At the nose of a spray drone, a camera and the spray pump share one mount on a horizontal tube. Datum: the tube's axis at the drone's middle; x sideways, z up, mm.
- Two holders clamp the tube, 15.875 across, against the mount's rear face: M3 at x ±52, z ±14.
- Camera, 80 g, on the front face: M3 at x ±29, z 19. Its lead, 3 thick, and a second of the same size pass to the rear between those screws.
- Pump, 390 g, on the rear face, above and below the tube: M3 at x ±27, z -19 and z 40.
- Up to 4.2 g in flight, at full thrust with the tank empty, plus the pump's vibration.
- Mist and washing; 250 a year.

Everything bolts to one of two parallel faces, so a flat plate is enough. I laser-cut it from 1.9 mm aluminium, without bends or tooling. The loads are small: at 4.2 g the pump weighs 16 N.

The lower part is 136 mm wide, to reach past the tube holders at x ±52. Above them it narrows, to 80 mm at the top, and still surrounds the pump's upper screws. It ends 13 mm above those and 6 mm below the lower pair. All screw holes are 3.4 mm, so the parts can settle before tightening. An 8 mm hole midway between the camera's screws passes both leads straight back. A bare laser-cut edge would chafe them while the pump shakes, so both edges of this hole are rounded by 0.3 mm, by hand after cutting, and a shrink sleeve with a 0.5 mm wall covers the two leads there, 7 mm across in all. There are also twelve spare 3.4 mm holes at the sides. Only the upper four, at z 21, have room for a nut; the tube runs close behind the other eight.

Only the holders' grip stops the plate from turning about the tube. The pump's weight, 34 mm behind the axis, asks for about 0.55 N m at 4.2 g; a knock could tilt the camera, and it is then set straight by hand.

The part in build123d (millimetres):

```python
"""Camera plate, drawn lying flat: y is the brief's z plus 312, and the rear face is z = 0."""

from build123d import *

PLATE_T = 1.9
CROSS_Z = 312
SADDLE_SCREW = 14
CAMERA_SADDLE_X = 52
CAMERA_HOLES = [(-29, 331), (29, 331)]
SPARE_HOLES = [(s * x, z) for s in (-1, 1) for x in (42, 62) for z in (305, 319, 333)]
PUMP_HOLES = [(x, z) for x in (-27, 27) for z in (293, 352)]
SIDES = (-1, 1)


def outline(corners, plane=Plane.XY):
    """A closed outline; a corner's third number is its radius."""
    with BuildSketch() as flat:
        Polygon(*[c[:2] for c in corners], align=None)
        for c in corners:
            if len(c) > 2:
                fillet(flat.vertices().sort_by_distance((*c[:2], 0))[0], c[2])
    face = flat.sketch.face()
    return plane * (face if face.normal_at().Z > 0 else -face)


def mirrored(half):
    """The corners of an outline that is symmetric about x = 0."""
    return [*half, *[(-c[0], *c[1:]) for c in reversed(half) if c[0]]]


with BuildPart() as plate:
    with BuildSketch():
        add(outline(mirrored([(68, 287, 6), (68, 340, 6), (46, 348, 6), (40, 365, 5)])))
        with Locations(*CAMERA_HOLES, *PUMP_HOLES, *SPARE_HOLES, *[(s * CAMERA_SADDLE_X, CROSS_Z + t * SADDLE_SCREW) for s in SIDES for t in SIDES]):
            Circle(1.7, mode=Mode.SUBTRACT)
        with Locations((0, CAMERA_HOLES[0][1])):
            Circle(4, mode=Mode.SUBTRACT)  # for two leads in a shrink sleeve, 7 across
    extrude(amount=PLATE_T)
    fillet([e for e in plate.edges().filter_by(GeomType.CIRCLE) if abs(e.radius - 4) < 0.01], 0.3)  # so that the leads' hole doesn't chafe them

result = plate.part
```
